Three of these, 120° apart, let a robot's air gripper hold sawn steel bar, 65 mm across and up to 3 kg, from outside while it loads a lathe. Each is carried by a jaw 14 mm wide that, at mid-stroke, reaches from 12 to 33 mm off the gripper's centre and travels 3 mm either way; the jaw has M4 threads at 17 and 26 mm, each with a 6 mm centring sleeve standing 2.5 mm out. A jaw presses with 400 N, the bars are oily and may arrive slightly off centre, and hot chips and coolant are always about. The yearly need is 600.

Oily bar held by force alone needs a hard, toothed face, so I mill the finger from flat C45, harden the teeth by induction and blacken it.

It is an L as wide as the jaw. The 8 mm foot takes both screws and, from below, the sleeves in seats 2.7 mm deep, so a changed finger comes back to its place. The upright is 9 mm thick and 46 mm high, its face 33 mm off the centre. A 65 mm bar is therefore met half a millimetre past mid-stroke, with travel left both ways.

Thirteen grooves, 2 mm apart and 0.8 mm deep, bite into the bar. With all 400 N at the top groove the foot sees 400 × 35 = 14 Nm at the jaw's edge, about 94 MPa. The tip slopes back 3 mm at 30° and guides a bar that sits off centre.

The part in CadQuery (millimetres):

```python
"""Finger. Grips from outside with a serrated, hardened face; two sleeves centre it on its jaw."""

import math
import cadquery as cq

CLEAR = {3: 3.4, 4: 4.5, 5: 5.5, 6: 6.6, 8: 9, 10: 11, 16: 18}
JAW_W = 14
FINGER_R0, FINGER_R1, FINGER_R2, FINGER_T, FINGER_H, FINGER_HOLES = 12, 33, 42, 8, 46, (17, 26)
FINGER_LEAD, FINGER_LEAD_ANGLE, TEETH_Z, TEETH, TEETH_PITCH, TEETH_DEPTH, JAW_SLEEVE = 3, 30, 15, 13, 2, 0.8, (4.2, 6, 5)

FINGER_LEAD_H, JAW_SEAT_H = FINGER_LEAD / math.tan(math.radians(FINGER_LEAD_ANGLE)), JAW_SLEEVE[2] / 2 + 0.2

holes, lead = [(r, 0) for r in FINGER_HOLES], FINGER_H - FINGER_LEAD_H

body = (
    cq.Workplane("XZ")
    .polyline([
        (FINGER_R0, 0),
        (FINGER_R2, 0),
        (FINGER_R2, lead),
        (FINGER_R2 - FINGER_LEAD, FINGER_H),
        (FINGER_R1 + FINGER_LEAD, FINGER_H),
        (FINGER_R1, lead),
        (FINGER_R1, FINGER_T),
        (FINGER_R0, FINGER_T),
    ])
    .close()
    .extrude(JAW_W / 2, both=True)
)

# square bars on edge cut the V grooves of the serrated face
grooves = (
    cq.Workplane("XZ")
    .pushPoints([(FINGER_R1, TEETH_Z + k * TEETH_PITCH) for k in range(TEETH)])
    .polygon(4, 2 * TEETH_DEPTH)
    .extrude(JAW_W, both=True)
)

screws = cq.Workplane("XY").pushPoints(holes).circle(CLEAR[4] / 2).extrude(FINGER_T)
seats = cq.Workplane("XY").pushPoints(holes).circle(JAW_SLEEVE[1] / 2).extrude(JAW_SEAT_H)

result = body.cut(grooves).cut(screws).cut(seats)
```
